In the drone's motor the outside turns. Design the ring that carries the magnets and closes their magnetic circuit. Heights are from its lower rim.

- Stator: 80 mm diameter, from 12 to 32 mm.
- Magnets: 28 arcs, 7.5 mm wide, 20 mm high and 1.57 mm thick, glued in with a 0.03 mm film at an air gap of 0.4 mm. The gap field is 1.05 T.
- Top, at 39.5 mm: an aluminium cap whose 6 mm long spigot, 86.09 mm js7 with a 2.5 mm wall and a 1 mm lead-in, is pressed in. This press alone carries 6 N m, also at -20 °C.
- Cap above and fixed cup below are 89 mm outside; the ring runs flush with both.
- Winding leads lie inside the lowest 5 mm, out to 41.1 mm from the axis.

It runs outdoors at up to 4,200 rpm, and mass counts. 600 a year.

Stator, gap, magnets and glue add up to an 84 mm seat, which leaves a 2.5 mm wall inside 89 mm. Half a pole's flux is 1.05 x 7.5 x 20 / 2 = 79 T mm². Over 2.5 x 20 = 50 mm² that is 1.58 T, which mild steel carries, so S235 will do.

Only the magnets need that wall. At the cap it is 1.5 mm, with a bore of 85.97 mm JS7. The press is then 0.085 to 0.155 mm. At -20 °C the aluminium shrinks 0.038 mm more than the steel, and the 0.047 mm left presses the two thin walls together with 1.4 MPa. Over the 5 mm of spigot behind its lead-in, at a friction of 0.15, that holds an estimated 12 N m, to be tested.

A bore of 86 mm JS7 would leave only 0.017 mm at -20 °C, which holds an estimated 4.5 N m and misses the 6 N m by a quarter. The tightest press in the smaller bore, 0.155 mm, pulls the steel to some 200 MPa in a motor at 100 °C, and S235 yields at 235.

The skirt below is 1 mm thick and clears the winding leads by 2.4 mm. A 3 mm ramp leads the magnets from it into their seat.

The ring is turned, with the seats of cap and magnets bored in one chucking so that the gap stays even. Paint protects it; the seats are masked.

CAD program (build123d, mm):

```python
"""Rotor yoke."""

from build123d import *

POD_R = 44.5
STATOR_Z = 26
STATOR_H = 20
YOKE_Z, YOKE_TOP, YOKE_WALL = 14, 53.5, 1.515  # the wall leaves the cap a bore of 85.97 JS7, which holds its spigot at -20 C too
BACK_IRON, SKIRT_WALL, SKIRT_RAMP = 2.5, 1, 3  # the yoke is thickest behind the magnets, whose flux it carries; a ramp leads them in from its thin skirt
CAP_SPIGOT = 6
YOKE_L, MAGNET_SEAT_R, MAGNET_SEAT_Z = YOKE_TOP - YOKE_Z, POD_R - BACK_IRON, STATOR_Z - YOKE_Z
YOKE_SEATS = [(POD_R - YOKE_WALL, YOKE_L), (POD_R - YOKE_WALL, YOKE_L - CAP_SPIGOT - 0.5), (MAGNET_SEAT_R, MAGNET_SEAT_Z + STATOR_H)]
YOKE_SKIRT = [(MAGNET_SEAT_R, MAGNET_SEAT_Z), (POD_R - SKIRT_WALL, MAGNET_SEAT_Z - SKIRT_RAMP), (POD_R - SKIRT_WALL, 0)]


def outline(points, plane=Plane.XY):
    with BuildSketch(plane) as sketch:
        Polygon(*points, align=None)
    return sketch.sketch


with BuildPart() as yoke:
    revolve(outline([(POD_R, 0), (POD_R, YOKE_L), *YOKE_SEATS, *YOKE_SKIRT], Plane.XZ), Axis.Z)

result = yoke.part
```
